- Holds a 400 W servo motor, shaft down, over a toothed belt in a robot's base, and lets the fitter tension that belt.
- Datum: motor axis and the motor's mounting face.
- Motor: 60 mm square flange, 7 mm thick, with a 50 mm pilot 2.5 mm long and four M5 clearance holes on a 70 mm circle, on the diagonals.
- It rests on two blocks, 56 × 12 mm, centred 42 mm to either side of the axis. Each takes two M5 bolts from above, 20 mm ahead of and behind the axis.
- Belt: 80 N a span, running 16.4 mm below the mounting face. Tensioning needs 4 mm of travel along the belt.
- The pulley's upper flange, 61 mm across, starts 7.5 mm below the mounting face.
- An upright stands 35 mm ahead of the axis.
- 200 a year, indoors.

The pulley leaves 7.5 mm under the motor, and the motor's screws need threads in that height. A 6.35 mm steel plate fits with 1.15 mm to spare. The M5 × 12 screws pass the 7 mm flange and engage for 5 mm, one diameter, which suits steel better than aluminium.

The plate is S235, 64 × 98 mm, laser-cut, then drilled and tapped, tumbled and zinc-plated. Its 64 mm length along the belt keeps it clear of the upright at either end of the adjustment. A 50.3 mm hole takes the motor's pilot.

Four slots, 5.5 mm wide with 4 mm between end centres, lie over the block bolts and point along the belt. The motor is drawn back in them until each span carries 80 N, then the bolts clamp it. Against the belt they hold 2 × 80 = 160 N by friction.

The model, in CadQuery:

```python
"""Shoulder motor plate. The origin is on the motor's axis, in the plate's underside; the motor's mounting face is at z = 6.35."""

import cadquery as cq

CLEAR = {3: 3.4, 4: 4.5, 5: 5.5, 6: 6.6, 8: 9.0}
SERVO_400 = dict(pilot=50, pcd=70, screw=5)
TAKE_UP = 4  # between the end centres of each tensioning slot
HEAVY_T = 6.35
RISER_Y, RISER_PITCH = 42, 40
SHOULDER_PLATE = (64, 98)

plate = (
    cq.Workplane("XY")
    .box(*SHOULDER_PLATE, HEAVY_T, centered=(True, True, False))
    .edges("|Z")
    .fillet(4)
    .faces(">Z")
    .workplane()
    .hole(SERVO_400["pilot"] + 0.3)  # pilot of a 60 mm servo flange
    # the motor is drawn back in these slots until the belt has 80 N a span
    .faces(">Z")
    .workplane()
    .rarray(RISER_PITCH, 2 * RISER_Y, 2, 2)
    .slot2D(TAKE_UP + CLEAR[5], CLEAR[5])
    .cutThruAll()
    .faces(">Z")
    .workplane()
    .polarArray(SERVO_400["pcd"] / 2, 135, 360, 4)
    .hole(SERVO_400["screw"])
)

result = plate
```
